On top of a bioreactor's stirrer housing, this cap closes the bearing bore, keeps wash water and condensate out and loads the bearings through a wave washer. Measured from the housing's top face, an M30 x 1 thread runs 6.5 mm down, the bore below it narrows from 29 to 28 mm between 8.5 and 9 mm down, the upper bearing's outer ring lies 10 mm down with the 27 x 21 mm washer on it, which must be held at 1.2 mm high and pushes back with about 40 N, and a retaining clip 18.5 mm across turns with the shaft up to 8.8 mm below the face. The shaft is 11.95 mm thick there and takes a 12 x 18 x 3 mm lip seal, a coupling turns 8 mm above the face, and the motor's 37 mm sleeve slides down over everything; 300 a year, steamed at 121 °C.

The washer's height sets the bearing load, so it should not depend on how hard someone tightens the cap. A flange therefore seats on the housing, and the cap's lower end reaches 8.8 mm below it: 10 - 8.8 = 1.2 mm is left for the washer. A relief under the flange lets it seat flat. With only 40 N to hold, 4.5 mm of M30 x 1 thread is plenty.

That lower end is level with the top of the turning clip. A recess 21 mm across and 2 mm deep keeps the two apart, and its rim still carries the washer. Above it the bore narrows to 12.4 mm, about 0.2 mm clear of the shaft all round.

The lip seal presses into an 18 mm pocket, 3 mm deep, and ends flush with the top.

The flange is 34 mm across and 6 mm high, so it clears the motor's sleeve by 1.5 mm and the coupling by 2 mm. Two 3 mm holes take a pin spanner. All but these holes is turned from 316L bar.

CAD program (OpenSCAD, mm):

```openscad
// Bearing cap.

$fn = 96;

EDGE = 0.5;
UNDERCUT = 0.8;
HOUSING_H = 72;
CAP_D = 34;
CAP_H = 6;
CAP_ROUND = 3;
BEARING = [12, 28, 8];
BEARING_Z = [17, 54];
FINE_THREAD = [30, 1];
CAP_BORE = 12.4;
CAP_RECESS = 2;
CAP_NOSE = 27.8;
CAP_THREAD_L = 6;
CAP_SEAL = [12, 18, 3];
// holes for a pin spanner
PEG_D = 3;
PEG_R = 12;
PEG_DEPTH = 3;
WAVE_BORE = 21;
WAVE_GAP = 1.2;
WAVE_Z = BEARING_Z[1] + BEARING[2];
PLUG_RELIEF = 1.5;

eps = 0.01;

r = FINE_THREAD[0] / 2;
nose = CAP_NOSE / 2;
foot = WAVE_Z + WAVE_GAP - HOUSING_H;

// The half section through (radius, height) points.
module section() {
    polygon(concat(
        [
            [WAVE_BORE / 2, foot],
            [nose, foot],
            [nose, -CAP_THREAD_L],
            [r - UNDERCUT, -CAP_THREAD_L],
            [r, UNDERCUT - CAP_THREAD_L],
            [r, -PLUG_RELIEF],
            [r - UNDERCUT, -PLUG_RELIEF],
            [r - UNDERCUT, 0],
            [CAP_D / 2, 0]
        ],
        // rounded top rim
        [for (i = [0 : 24])
            [CAP_D / 2 - CAP_ROUND + CAP_ROUND * cos(i * 90 / 24),
             CAP_H - CAP_ROUND + CAP_ROUND * sin(i * 90 / 24)]],
        [
            [CAP_BORE / 2, CAP_H],
            [CAP_BORE / 2, foot + CAP_RECESS],
            [WAVE_BORE / 2, foot + CAP_RECESS]
        ]
    ));
}

// Seal seat with a chamfered mouth.
module seal_seat() {
    translate([0, 0, CAP_H - CAP_SEAL[2]])
        cylinder(d = CAP_SEAL[1], h = CAP_SEAL[2] + eps);
    translate([0, 0, CAP_H - EDGE])
        cylinder(r1 = CAP_SEAL[1] / 2, r2 = CAP_SEAL[1] / 2 + EDGE + eps, h = EDGE + eps);
}

module cap() {
    difference() {
        rotate_extrude() section();
        seal_seat();
        for (x = [-PEG_R, PEG_R])
            translate([x, 0, CAP_H - PEG_DEPTH])
                cylinder(d = PEG_D, h = PEG_DEPTH + eps);
    }
}

cap();
```
